In an air-driven sealant gun, this part joins the barrel to the handle and feeds air at 6.3 bar into the rear of the cartridge. We need 5,000 a year.

Handle side:
- flat face with an M32 × 1.5 hole, threaded from 5.6 to 23 mm deep
- mouth of that hole 38 mm across and 4.7 mm deep, for a 31.7 × 3.5 O-ring

Barrel side:
- steel tube, 55 mm outside, 51.4 mm bore, end chamfered 0.8 mm
- external thread 23 mm long, 3 mm pitch, root 53.6 mm, groove 1.2 mm wide at the root, flanks 30°
- tightened to 25 N m (2.7 kN) on metal, not on rubber

A rubber ring, 35 × 55 × 3 mm, must stay in place when cartridges are pulled out. Their rims, up to 50.8 mm across, press on it. Working pull from the barrel is 1.8 kN. Width limit 70 mm.

Two threads, two seals and an air way on one axis suit a die casting finished on a lathe. It is A380 aluminium, impregnated and coated black.

The spigot is 20 mm long. Its plain 32 mm neck carries the O-ring in a 3 mm gap, and a relief behind lets the thread run out. The air hole is cored at 23.5 mm and widens 2° a side toward the cup.

In the cup, the floor is 4.5 mm thick. A groove 55.4 mm across takes the rubber ring, and a ledge 1.5 mm thick with a 52 mm opening holds its rim by 1.5 mm. The barrel tightens on that ledge, so the rubber never carries it: 2.7 kN × 1.35 mm / (π × 55.4 × 1.5²/6 mm³) = 56 MPa in bending at its root. The opening still passes a 50.8 mm cartridge.

The cup is 30 mm long, which gives about five turns of thread after a 5 mm relief. The wall at that relief is 1.7 mm, and the outside stays at 60 mm.

The model, in FreeCAD:

```python
"""Adaptor."""

from math import radians, tan
import FreeCAD as App
import Part
from FreeCAD import Vector

DRAFT = 2
SPIGOT_D = 32
SPIGOT_L = 20
SPIGOT_CHAMFER = 1
GLAND_L = 4.7
LEAD, THREAD_L, THREAD_TIP, THREAD_FLANK = 3, 26, 1.2, 30
THREAD_ROOT_D = 53.6
NUT_MINOR_D, NUT_MAJOR_D, NUT_RELIEF_D, NUT_RELIEF_L = 53.9, 55.5, 55.8, 5
CUP_D, CUP_DRAFT, CUP_BACK_R, CUP_MOUTH_R = 60, 1, 2.5, 1.8
ADAPTOR_L = 30
ADAPTOR_BEVEL = 2
CUP_FLAT_D = 46
ADAPTOR_FLOOR, ADAPTOR_BORE = 4.5, 23.5
LEDGE_D, LEDGE_T = 52, 1.5  # the barrel is tightened on this ledge, and the seal is tucked in behind it
SPIGOT_RELIEF_D, SPIGOT_RELIEF_L = 29.8, 3
SEAL_T = 3
SEAL_GROOVE_D = 55.4
CHAMFER = 0.8
BARREL_X = ADAPTOR_FLOOR + SEAL_T + LEDGE_T
THREAD_PLAY = 2 * THREAD_TIP + (NUT_MAJOR_D - THREAD_ROOT_D) * tan(radians(THREAD_FLANK)) - LEAD
NUT_GROOVE_AT = (THREAD_L - LEAD / 2) % LEAD - THREAD_PLAY / 2  # from the barrel's end, with the loaded flanks bearing


def profile(points):
    """A closed wire through (radius, height) points, in the xz plane."""
    return Part.makePolygon([Vector(x, 0, z) for x, z in points + points[:1]])


def turned(points):
    """A solid of revolution through (radius, height) points, about the z axis."""
    return Part.Face(profile(points)).revolve(Vector(0, 0, 0), Vector(0, 0, 1), 360)


def fillet_at(solid, z, radius):
    """Rounds the circular edge at height z."""
    return solid.makeFillet(radius, [e for e in solid.Edges if abs(e.CenterOfMass.z - z) < 1e-4])


def thread_groove(bottom_d, crest_d, start, end):
    """The groove of the coarse right-hand thread, turn by turn: it passes +x at z = start, and runs to end or beyond."""
    bottom, mouth = bottom_d / 2, crest_d / 2 - 0.2
    tip = THREAD_TIP / 2
    wide = tip + (bottom - mouth) * tan(radians(THREAD_FLANK))
    path = Part.Wire(Part.makeHelix(LEAD, LEAD, bottom))
    section = profile([(bottom, -tip), (mouth, -wide), (mouth, wide), (bottom, tip)])
    turn = path.makePipeShell([section], True, True)
    return [turn.translated(Vector(0, 0, start + k * LEAD)) for k in range(-int((start - end) // LEAD))]


def cup_outside(length, bevel):
    """The outside of the cup, open toward +z."""
    r, slope = CUP_D / 2, tan(radians(CUP_DRAFT))
    cup = turned([(0, 0), (CUP_FLAT_D / 2, 0), (r - (length - bevel) * slope, bevel), (r, length), (0, length)])
    return fillet_at(cup, bevel, CUP_BACK_R)


def threaded_cup(length, bevel, barrel_end):
    relief, minor, neck = NUT_RELIEF_D / 2, NUT_MINOR_D / 2, barrel_end + NUT_RELIEF_L
    bore = turned([(0, barrel_end), (relief, barrel_end), (relief, neck), (minor, neck),
                   (minor, length - CHAMFER), (minor + CHAMFER, length), (0, length)])
    cup = fillet_at(cup_outside(length, bevel), length, CUP_MOUTH_R)
    cup = cup.cut(bore.rotated(Vector(0, 0, 0), Vector(0, 0, 1), 90))
    start = neck - LEAD / 2
    for turn in thread_groove(NUT_MAJOR_D, NUT_MINOR_D, start - (start - barrel_end - NUT_GROOVE_AT) % LEAD, length + LEAD / 2):
        cup = cup.cut(turn)
    return cup


def cored_hole(diameter, start, end, angle):
    """A hole that widens toward +z."""
    r = diameter / 2
    return Part.makeCone(r, r + (end - start) * tan(radians(angle)), end - start, Vector(0, 0, start))


def make_adaptor():
    r, relief, neck = SPIGOT_D / 2, SPIGOT_RELIEF_D / 2, -GLAND_L - SPIGOT_RELIEF_L
    floor = Vector(0, 0, ADAPTOR_FLOOR)
    spigot = turned([(0, 0), (r, 0), (r, -GLAND_L), (relief, -GLAND_L), (relief, neck), (r, neck),
                     (r, SPIGOT_CHAMFER - SPIGOT_L), (r - SPIGOT_CHAMFER, -SPIGOT_L), (0, -SPIGOT_L)])
    adaptor = threaded_cup(ADAPTOR_L, ADAPTOR_BEVEL, BARREL_X)
    adaptor = adaptor.cut(Part.makeCylinder(SEAL_GROOVE_D / 2, SEAL_T, floor))
    adaptor = adaptor.cut(Part.makeCylinder(LEDGE_D / 2, SEAL_T + LEDGE_T, floor))
    adaptor = adaptor.fuse(spigot)
    return adaptor.cut(cored_hole(ADAPTOR_BORE, -SPIGOT_L, ADAPTOR_FLOOR, DRAFT))


result = make_adaptor()
Part.show(result)
```
